A panning column on a rover needs an arm that holds the tilt servo ahead of it; we build two a year. Take the tilt axis as height 0: it crosses 74 mm in front of the column's axis. The column is a 30 mm tube that ends at +7 mm, with a 4 mm pin through it from side to side at height 0, and a fixed bush ends at −8 mm below. The servo is 34 × 20 × 23 mm, its output 9.5 mm from the front end, with four M2 threads on 30 × 16 mm in the face away from the horn. Its 4 × 10 mm plug goes in from above, 19 mm behind the output, but the lead comes from below. The camera sweeps up to 32 mm behind the tilt axis. A stalled servo gives 0.9 N m. A 34 mm cover disc closes the top, held by one 2.2 × 6.5 mm tapping screw in its middle.

A socket, a beam and a servo box with cable openings make an awkward milling job but an easy print, so this is PA12 from powder. A 40 mm turret takes 14 mm of the column and stays 1 mm above the bush; glue and the cross pin hold it. Its top is recessed by 1 mm for the cover.

The servo screws to a 2.5 mm wall and lies between cheeks above and below. They end short of the front, so the swinging head can pass. For the lead, a 6 × 13 mm slot lets the plug up through the beam 38 mm behind the tilt axis, beyond the head's 32 mm. The lead loops over and drops through an opening above the servo's socket. That slot leaves two 4.5 mm ribs, about 19 mm high, the weakest place: 0.9 N m over 547 mm³ gives 1.6 MPa.

The part in build123d (millimetres):

```python
"""Camera arm."""

from collections import namedtuple
from math import hypot, radians, tan
from build123d import *

CROSS_PIN = (4, 40)
LEG_D = 30
COLUMN_TOP = 78
TURRET_D = 40
TURRET_Z = 64
ARM_TOP = 86
TILT_X, TILT_Z, ARM_W = -74, 71, 22  # COLUMN_TOP, TURRET_Z, ARM_TOP and TILT_Z count from a level on the rover 71 below the tilt axis; the arm itself is drawn from the column's axis at the tilt axis's height, with -x ahead
SERVO = (34, 20, 23)
SERVO_NOSE = 9.5
SERVO_HOLES = (30, 16)
SERVO_WALL = 2.5
SERVO_SOCKET_X, SERVO_PLUG = 19, (4, 10, 8)  # JST EH, 3 ways, in the long sides
TURRET_COVER_D = 34
TURRET_RECESS = 1
PITCH = {2: 0.4, 2.5: 0.45, 3: 0.5, 4: 0.7, 5: 0.8, 6: 1, 8: 1.25}
TAP_DRILL = {2: 1.6, 2.5: 2.05, 3: 2.5, 4: 3.3, 5: 4.2}
CLEAR = {2: 2.4, 2.5: 2.9, 3: 3.4, 4: 4.5, 5: 5.5}
LEAD_IN = 0.4
Holes = namedtuple("Holes", "face points d depth kind", defaults=["through"])


def grid(w, h, at=(0, 0)):
    return [(at[0] + i * w / 2, at[1] + j * h / 2) for i in (-1, 1) for j in (-1, 1)]


def face_at(origin, out, x=None):
    """A face that looks along out."""
    return Plane(origin, x_dir=x or ((0, 1, 0) if out[0] else (1, 0, 0)), z_dir=out)


def top(z):
    return face_at((0, 0, z), (0, 0, 1))


def underside(z):
    return face_at((0, 0, z), (0, 0, -1))


def broken(outline):
    """The corners of an outline, with each (r, z, c) chamfered by c."""
    points = []
    for k, (r, z, *c) in enumerate(outline):
        for other in (outline[k - 1], outline[(k + 1) % len(outline)]) if c else ():
            run = hypot(other[0] - r, other[1] - z)
            points.append((r + (other[0] - r) * c[0] / run, z + (other[1] - z) * c[0] / run))
        points += [] if c else [(r, z)]
    return points


def half_section(outline):
    with BuildSketch(Plane.XZ) as section:
        with BuildLine():
            Polyline(broken(outline), close=True)
        make_face()
    return section.sketch


def drill_point(d):
    return d / 2 / tan(radians(59))


def hole_outline(holes):
    r, depth = holes.d / 2, holes.depth
    if holes.kind == "tap":
        core, end = TAP_DRILL[holes.d], depth + 3 * PITCH[holes.d]
        return [(0, 0), (r, 0), (r, -depth), (core / 2, -depth), (core / 2, -end), (0, -end - drill_point(core))]
    if holes.kind == "ream":
        core = round(holes.d - 0.2, 1)
        return [(0, 0), (r, 0), (r, -depth), (core / 2, -depth), (core / 2, -depth - 1), (0, -depth - 1 - drill_point(core))]
    if holes.kind == "seat":
        return [(0, 0), (r + LEAD_IN, 0), (r, -LEAD_IN), (r, -depth), (0, -depth)]
    if holes.kind == "sunk":
        return [(0, 0), (2 * r, 0), (r, -r), (r, -depth), (0, -depth)]
    return [(0, 0), (r, 0), (r, -depth), (0, -depth - drill_point(holes.d) * (holes.kind == "blind"))]


def drilled(*groups):
    """What the drills, taps and boring heads take out."""
    cuts = []
    for holes in groups:
        with BuildPart() as cut:
            revolve(half_section(hole_outline(holes)), Axis.Z)
        cuts += [holes.face.location * Pos(x, y) * cut.part.solid() for x, y in holes.points]
    return cuts


SERVO_MID = SERVO[0] / 2 - SERVO_NOSE
SERVO_SPOTS = grid(*SERVO_HOLES, (SERVO_MID, 0))
ARM_WAYS = (TILT_X + SERVO_SOCKET_X, TILT_X + 38)  # the tilt servo's lead leaves by the first and goes down through the second, set back beyond the head's reach

with BuildPart() as arm:
    roof, tail, half = ARM_TOP - TILT_Z, TILT_X - SERVO_NOSE + SERVO[0] + SERVO_WALL, SERVO[1] / 2 + 3
    with Locations((0, 0, TURRET_Z - TILT_Z)):
        Cylinder(TURRET_D / 2, ARM_TOP - TURRET_Z, align=(Align.CENTER, Align.CENTER, Align.MIN))
    fillet(arm.edges().group_by(Axis.Z)[-1], 1.5)
    with BuildSketch(Plane.XZ):
        Polygon((tail - 1, -half), (tail + 3, -half), (-30, -1), (0, -1), (0, roof - 2), (tail - 1, half), align=None)
    extrude(amount=ARM_W / 2, both=True)
    with BuildSketch(Plane.XZ.offset(-SERVO[2] / 2)) as nose:
        Polygon((TILT_X - SERVO_NOSE - 1, -half), (tail, -half), (tail, half), (TILT_X - SERVO_NOSE - 1, half), align=None)
        fillet(nose.vertices().group_by(Axis.X)[0], 6)
    extrude(amount=SERVO[2] + SERVO_WALL)
    with BuildSketch(Plane.XZ.offset(-SERVO[2] / 2)):
        with Locations((tail - SERVO_WALL + 0.25, 0)):
            Rectangle(50, SERVO[1] + 0.5, align=(Align.MAX, Align.CENTER))
        with Locations((TILT_X - 4.5, 0)):
            Rectangle(10, 2 * half, align=(Align.MAX, Align.CENTER))
    extrude(amount=SERVO[2], mode=Mode.SUBTRACT)
    add(drilled(Holes(underside(TURRET_Z - TILT_Z), [(0, 0)], LEG_D + 0.3, COLUMN_TOP - TURRET_Z, "seat"),
                Holes(top(roof), [(0, 0)], TURRET_COVER_D + 0.4, TURRET_RECESS, "flat"), Holes(top(roof), [(0, 0)], 1.7, ARM_TOP - COLUMN_TOP),
                Holes(face_at((TILT_X, -SERVO[2] / 2, 0), (0, 1, 0)), SERVO_SPOTS, CLEAR[2], SERVO_WALL),
                Holes(face_at((0, -TURRET_D / 2, 0), (0, -1, 0)), [(0, 0)], CROSS_PIN[0], TURRET_D)), mode=Mode.SUBTRACT)
    with Locations((ARM_WAYS[0], -SERVO_PLUG[1] / 2 - 2, 0)):
        Box(10, ARM_W, roof, align=(Align.CENTER, Align.MIN, Align.MIN), mode=Mode.SUBTRACT)  # open over the servo's socket
    with BuildSketch():
        with Locations((ARM_WAYS[1], 0)):
            SlotOverall(SERVO_PLUG[1] + 3, SERVO_PLUG[0] + 2, rotation=90)  # the plug passes
    extrude(amount=roof, both=True, mode=Mode.SUBTRACT)

result = arm.part
```
